Behind a router's gantry beam, a drag chain feeds the carriage, and cables run to both ends. They need a support along the beam. Measure lengths from mid-beam (right positive), depths from the beam's rear face, heights from its underside.

The beam has a T-slot for M5 at 30 mm height. The chain is 38 mm wide, centred at 36 mm depth. Its fixed end needs two M3 screws at +15 mm, 10 mm either side of its centre, and its sole is at 42.5 mm height. One 7 mm cable runs the full length at 10 mm depth. A bundle between 22 and 50 mm depth comes in from the right end. Terminals begin 702 mm either side of the middle. A plate that carries another chain hangs below the right end on four M4 screws, at +672 and +692 mm, 18 and 54.5 mm deep; its chain starts at +775 mm, 110 mm deep. An M4 earth stud is needed. About 2 kg rests on it. 200 a year.

This is a shelf with a wall to screw on, so I use 60 x 30 x 3 mm angle in 6063-T6, sawn to 1,400 mm and drilled. It fits between the terminals with about 2 mm to spare at each end. Cables cross both sawn ends, where a sharp edge could chafe through their sheaths as the machine shakes, so all edges of both ends are broken by 0.5 mm with a file.

The 60 mm leg is the shelf and reaches past the chain, which ends at 55 mm depth. The 30 mm leg hangs down against the beam, so nothing stands up in the way of the chain. Five M5 screws, 330 mm apart, hold it to the slot. The load is not all spread along it, as the second chain hangs out from the right end. Even with all 20 N where that chain starts, 110 mm deep, the 40 mm of shelf beyond the last screw would bend under 2.2 N m. That is 37 MPa, and 6063-T6 yields at about 170 MPa, so a 3 mm wall is ample.

The chain's end screws into M3 threads in the shelf. Pairs of 3.4 mm holes take cable ties: five pairs for the single cable, and two on the right for the bundle. Four 4.5 mm holes near the right end take the screws of the hanging plate, and one more takes the earth stud.

The part in CadQuery (millimetres):

```python
"""X chain tray. Lies upside down: x runs to the left from mid-beam, y to the rear from the beam's rear face, and z down from the shelf's top.

In the constants above the functions, x runs to the right (in CHAIN_HOLES to the left), heights count from the bench, 160 under the beam, and depths from the beam's front face, 40 ahead of its rear face.
"""

import cadquery as cq

CLEARANCE = {3: 3.4, 4: 4.5, 5: 5.5}
GRID = 20
BEAM_LOW = 160
BEAM_DEEP = 2 * GRID
TERMINAL_WIRE = 10
CHAIN_HOLES = [(-22, s * 10) for s in (-1, 1)]  # from an end's pivot
TIE_T = 1
TIE_HOLE = 3.4
CABLE_D = 7
EARTH_D = 3.2
LANES = {"y": {"earth": -21.5, "router": -15, "z": -7, "x": 1, "left y": 9, "right y": 17},  # where the cables lie across each chain
         "x": {"x": -10.5, "z": -2.5, "router": 5.5, "earth": 12}}
X_CHAIN_Y = 76
X_CHAIN_FIXED = -7
X_TRAY_Z = 202.5
X_TRAY_L, X_TRAY_W, X_TRAY_H, TRAY_T = 1400, 60, 30, 3
X_TRAY_BREAK = 0.5  # chamfer on the sawn ends, which cables cross
X_TRAY_SLOT_Z = BEAM_LOW + 1.5 * GRID
X_TRAY_SCREWS = [k * 330 for k in range(-2, 3)]
TERMINAL_Y = BEAM_DEEP + TERMINAL_WIRE
BUNDLE_FRONT, BUNDLE_REAR = X_CHAIN_Y + LANES["x"]["x"] - CABLE_D / 2, X_CHAIN_Y + LANES["x"]["earth"] + EARTH_D / 2
TRAY_TIES = {"Tray tie": (X_TRAY_SCREWS, TERMINAL_Y, CABLE_D), "Bundle tie": (X_TRAY_SCREWS[-2:], (BUNDLE_FRONT + BUNDLE_REAR) / 2, BUNDLE_REAR - BUNDLE_FRONT)}  # x, y, width
X_TRAY_EARTH = (X_CHAIN_FIXED + 130, 93.5)
Y_SHELF_HOLES = [(x, y) for x in (672, 692) for y in (58, 94.5)]  # between the cables


def angle(width, height, wall, length):
    return (
        cq.Workplane("YZ")
        .polyline([(0, 0), (width, 0), (width, wall), (wall, wall), (wall, height), (0, height)])
        .close()
        .extrude(length / 2, both=True)
    )


X_TRAY_CHAIN_HOLES = [(x - X_CHAIN_FIXED, X_CHAIN_Y - BEAM_DEEP + y) for x, y in CHAIN_HOLES]
X_TRAY_TIE_HOLES = [(-x, y - BEAM_DEEP + s * (width + TIE_T) / 2) for row, y, width in TRAY_TIES.values() for x in row for s in (-1, 1)]
X_TRAY_SCREW_HOLES = [(-x, y - BEAM_DEEP) for x, y in [X_TRAY_EARTH, *Y_SHELF_HOLES]]

tray = (
    angle(X_TRAY_W, X_TRAY_H, TRAY_T, X_TRAY_L)
    .faces("|X").edges().chamfer(X_TRAY_BREAK)
    .copyWorkplane(cq.Workplane("XZ"))
    .pushPoints([(x, X_TRAY_Z - X_TRAY_SLOT_Z) for x in X_TRAY_SCREWS]).hole(CLEARANCE[5])
    .copyWorkplane(cq.Workplane("XY", origin=(0, 0, TRAY_T)))
    .pushPoints(X_TRAY_CHAIN_HOLES).hole(3)
    .pushPoints(X_TRAY_TIE_HOLES).hole(TIE_HOLE)
    .pushPoints(X_TRAY_SCREW_HOLES).hole(CLEARANCE[4])
)

result = tray
```
